Pods standing on a ceiling-hung shelf must not slide off its long sides in an earthquake. A fence runs along each side. Measure from the shelf's middle (x along, y across) and the underside of its beams (z).

- The shelf is 2160 mm long; a pod that slides along it must stay fenced.
- Pods are 430 mm wide and 356 mm deep, centred on x ±305 and y 0, with their bases at z 51 to 53. They need 20 mm of free space.
- Each fence is held from outside by two brackets, at x -515 and 305, whose faces lie at y ±230. Each has two M6 screws at 12 mm either side of its middle, z 97, reaching 13 mm past its face.
- The same part should fit both sides.
- Load: a hand's 250 N at a free end, in any direction.
- Cleanroom, wiped with alcohol and water.
- 800 a year.

Plain flat bar does this job: 40 x 20 mm in 6061-T6, sawn to the shelf's 2160 mm, drilled, tapped and anodised.

Its middle lies at the screws' height, so the top edge is at z 117, about 65 mm above a pod's base. With 20 mm of thickness the inner face is at y 210, which leaves 32 mm to the pod. The screws end 7 mm short of that face.

The four M6 threads go right through. Screws can then enter from either face, and one part serves both sides of the shelf.

The longer free end sets the strength. From its tip to the nearest thread is 763 mm, so a hand gives 250 N x 763 mm = 191 N·m. Across the hole, 34 x 20² / 6 = 2270 mm³ is left: 84 MPa, against 240. The end springs an estimated 36 mm, still to be tested. I accept that, as the parked pods end 560 mm short of it.

The model, in CadQuery:

```python
"""Fence, laid flat: x as on the shelf, y upward from the screws' height (z 97 there), z through the thickness."""

import cadquery as cq

END_X = 1100                      # middle of the frame that holds each end of the shelf
FRAME_T = 40
PITCH = 610
SEAT_X = (-PITCH / 2, PITCH / 2)
BEAM_L = 2 * END_X - FRAME_T
FENCE_T = 20
FENCE_H = 40
BRACKET_X, BRACKET_SCREW_X = (-515, SEAT_X[1]), (-12, 12)
FENCE_THREADS = [(bracket + x, 0) for bracket in BRACKET_X for x in BRACKET_SCREW_X]

result = (
    cq.Workplane("XY")
    .rect(BEAM_L, FENCE_H)
    .extrude(FENCE_T)
    .pushPoints(FENCE_THREADS)
    .circle(3)
    .cutThruAll()
)
```
